Crews level a small underwater vehicle, and adjust how it floats, by adding or removing these ballast pieces by hand. They stack on four M5 stainless bolts, up to four on each, with about 37 mm of length free under the nut. The hull's surface lies 18 mm from the bolt's axis. A full set of 14 should change the vehicle's weight in sea water by about 0.55 kg, in steps of no more than 50 g. The pieces stay submerged for months. At 14 for each vehicle, 280 are needed a year.

Fourteen pieces for 0.55 kg means about 40 g each in water. I use 316, the same family of steel as the bolt, so the two make no galvanic couple.

A plain disc turned from bar is enough: 31 mm across, 8 mm thick, with a 5.5 mm hole. Its volume is 5.8 cm³. That weighs 46 g in air and 40 g in sea water, so the set gives 0.56 kg.

Four make a stack of 32 mm, within the 37 mm on the bolt. The radius of 15.5 mm leaves 2.5 mm to the hull. The rims are broken by 0.5 mm for wet hands, and both faces are alike, so a disc can't go on the wrong way.

The model, in CadQuery:

```python
"""Trim weight."""

import cadquery as cq

BREAK = 0.5
WEIGHT_D = 31
WEIGHT_T = 8
CLEAR = {3: 3.4, 4: 4.5, 5: 5.5}

result = (
    cq.Workplane("XY")
    .circle(WEIGHT_D / 2)
    .extrude(WEIGHT_T)
    .faces("<Z or >Z")
    .edges()
    .chamfer(BREAK)
    .cut(cq.Workplane("XY").circle(CLEAR[5] / 2).extrude(WEIGHT_T))
)
```
